- Keeps a 2.5 kg battery in place under an opening in a robot's deck, also when the robot is turned over to clean its brushes.
- Datum: the deck's upper face. The opening is 123 mm long; two M4 threads lie beyond its ends, 140 mm apart.
- The battery's top is 2 mm below the datum. It stands on four pegs, 3 mm long, and must not leave them.
- A foam pad 3 mm thick and 36 mm wide goes between strap and battery.
- A litter bin slides lengthwise over the strap. Its floor is 5 mm above the datum, and its skids run on the deck 41 mm from the centreline.
- The screws' heads are 2.2 mm high.
- 1,000 a year.

The bin settles the thickness. Under its floor there are 5 mm, and the screw heads take 2.2. A 2 mm strap leaves 0.8 mm; at 3 mm the heads would touch.

Turned over, the battery loads the strap with 25 N. Taken at mid-span, that gives 25 × 140 / 4 = 875 N mm on 40 × 2² / 6 = 27 mm³, or 33 MPa. The strap sags by 0.8 mm, and the foam in its 2 mm gap can give 2 mm more at the very most. The battery then moves 2.8 mm, so the 3 mm pegs stay engaged, if only by 0.2 mm. The foam is squeezed from 3 to 2 mm and stops rattling.

At 40 mm the strap covers the pad and stays 21 mm clear of each skid. It is 154 mm long, with 4.5 mm holes 7 mm from its ends.

Aluminium needs no coating here. The strap is a flat laser-cut blank with rounded corners, tumbled so that it has no sharp edge beside the battery.

CAD program (CadQuery, mm):

```python
"""Battery strap. Bridges the deck's opening, under the bin, and holds the battery down on its pegs."""

import cadquery as cq

BRACKET_T = 2
BATTERY = (136, 88, 94)
BATTERY_Y = -64
BATTERY_REAR = BATTERY_Y - BATTERY[1] / 2
PLUG_WELL = (64, 34)
STRAP_W = 40
STRAP_SCREWS = [(0, BATTERY_REAR - PLUG_WELL[1] - 9), (0, BATTERY_REAR + BATTERY[1] + 9)]
CLEAR = {3: 3.4, 4: 4.5, 5: 5.5}  # ISO 273 clearance holes

strap = (
    cq.Workplane("XY")
    .center(0, BATTERY_Y - PLUG_WELL[1] / 2)
    .rect(STRAP_W, BATTERY[1] + PLUG_WELL[1] + 32)
    .extrude(BRACKET_T)
    .edges("|Z")
    .fillet(6)
)
screw_holes = (
    cq.Workplane("XY")
    .pushPoints(STRAP_SCREWS)
    .circle(CLEAR[4] / 2)
    .extrude(BRACKET_T)
)

result = strap.cut(screw_holes)
```
